Each roller conveyor of a glass tempering line has a gear motor low in the frame and a chain up to its rollers. This bracket holds the motor and the chain's idler.

Datums are the chain's mid-plane and the flat top of the frame's cross tube, which is 120 wide.

- Motor: axis 130 up, flange face 38 behind the chain. Shaft 25, four M8 threads on a circle of 115. It weighs 17 kg and reaches 430 back.
- Motor sprocket: its hub, 60 across, ends 24.4 behind the chain.
- Idler: axis 260 up, on an M12 stem. It must shift 30 either way along the line to tension the chain.

The motor peaks at 54 N m on a pitch radius of 38.6, so the chain pulls with 1,400 N, in either direction. On the quench conveyor one of its runs leaves the motor sprocket straight up, and at the emergency motor nearly so.

Four brackets a line carry conveyor motors. A fifth carries an emergency motor with the same flange and no idler. That makes 100 a year.

Motor and idler share one plate, so their sprockets stay in line with each other whatever the frame does. The plate is 140 wide and rises 290. It is folded at the bottom into a foot that runs back under the motor, the way its weight tips the bracket.

There are 13.6 between motor face and sprocket hub. Plate of 10 fits and leaves 3.6 free.

Stiffness matters more than strength. Taking the motor's weight at half its length gives 167 N x 215 = 36 N m. Where the chain leaves straight up, it pulls 33 in front of the plate's middle and tips the plate the same way, with 1,400 N x 33 = 46 N m. Together that is 82 N m, or 35 N/mm2 in the plate, and S235 yields at 235. But plate of 6 would tilt nearly five times as far and turn the sprocket out of the chain's plane. The chain's other runs pull mostly along the plate's width, where it is stiff.

The idler's slot is 13 high with 60 of travel. The shaft passes through a hole of 40.

S235 welds to the frame. Laser and one bend of 12 inside radius make all five from one drawing; the emergency motor's bracket just leaves its slot empty.

The part in build123d (millimetres):

```python
"""Motor bracket. The chain runs on y = 0; heights are over the floor."""

import math
from build123d import *

CLEAR = {4: 4.5, 6: 6.6, 8: 9, 10: 11, 12: 13}  # clearance holes by thread
SILL = (80, 80, 6)
SILL_Z = 120
DECK = SILL_Z + SILL[1] / 2  # top of sills and cross members
MOTOR_Z, IDLER_Z, IDLER_TAKE_UP = 290, 420, 30
MOTOR_FACE, BRACKET_T = 38, 10  # flange face behind the chain's plane
MOTOR_HOLES = [(u * 115 / 2 / math.sqrt(2), v * 115 / 2 / math.sqrt(2)) for u in (-1, 1) for v in (-1, 1)]
X, Y, Z = Vector(1, 0, 0), Vector(0, 1, 0), Vector(0, 0, 1)
ON_BASE = (Align.CENTER, Align.CENTER, Align.MIN)


def about(size, middle=0):
    return middle - size / 2, middle + size / 2


def corner_arc(before, corner, after):
    """Start, middle and end of the arc at a corner (u, v, radius); a sharp corner gives its point three times."""
    point, radius = Vector(corner[:2]), corner[2] if len(corner) > 2 else 0
    if not radius:
        return point, point, point
    back, on = (Vector(before[:2]) - point).normalized(), (Vector(after[:2]) - point).normalized()
    half = math.acos(back.dot(on)) / 2
    reach = radius / math.tan(half)
    return point + back * reach, point + (back + on).normalized() * (radius / math.sin(half) - radius), point + on * reach


def outline(corners, plane=Plane.XY):
    """A closed sketch through corners (u, v) or (u, v, radius)."""
    arcs = [corner_arc(corners[k - 1], c, corners[(k + 1) % len(corners)]) for k, c in enumerate(corners)]
    with BuildSketch(plane) as sketch:
        with BuildLine():
            for arc, following in zip(arcs, arcs[1:] + arcs[:1]):
                if arc[0] != arc[2]:
                    ThreePointArc(*arc)
                Line(arc[2], following[0])
        make_face()
    return sketch.sketch


def sheet_faces(path, thickness):
    """Both faces of a folded sheet. The metal lies to the right of the path, whose radii are inside radii."""
    ways = [(Vector(b[:2]) - Vector(a[:2])).normalized() for a, b in zip(path, path[1:])]
    face, back = [], []
    for corner, come, go in zip(path, ways[:1] + ways, ways + ways[-1:]):
        inner = Vector(corner[:2]) + (come + go).cross(Z) * (thickness / (1 + come.dot(go)))
        radii = (corner[2], corner[2] + thickness) if len(corner) > 2 else (0, 0)
        turns_right = come.cross(go).Z < 0
        face.append((*corner[:2], radii[turns_right]))
        back.append((inner.X, inner.Y, radii[not turns_right]))
    return face, back


def folded(path, thickness, plane):
    """The section of a folded sheet, as a sketch."""
    face, back = sheet_faces(path, thickness)
    return outline(face + back[::-1], plane)


def fold_along_x(path, thickness, x):
    extrude(folded(path, thickness, Plane.YZ.offset(x[0])), amount=x[1] - x[0], dir=X)


def boss(d, points, way, length, mode=Mode.ADD):
    if points:
        with Locations(*[Plane(point, z_dir=way).location for point in points]):
            Cylinder(d / 2, length, align=ON_BASE, mode=mode)


def drill(d, points, way, depth):
    boss(d, points, way, depth, Mode.SUBTRACT)


face = BRACKET_T - MOTOR_FACE
with BuildPart() as piece:
    fold_along_x([(face, IDLER_Z + 30), (face, DECK, 12), (-150, DECK)], BRACKET_T, about(140))
    drill(40, [(0, face, MOTOR_Z)], -Y, BRACKET_T)
    drill(CLEAR[8], [(u, face, MOTOR_Z + v) for u, v in MOTOR_HOLES], -Y, BRACKET_T)
    with BuildSketch(Plane.XZ.offset(-face)):
        with Locations((0, IDLER_Z)):
            SlotCenterToCenter(2 * IDLER_TAKE_UP, CLEAR[12])
    extrude(amount=BRACKET_T, mode=Mode.SUBTRACT)

result = piece.part
```
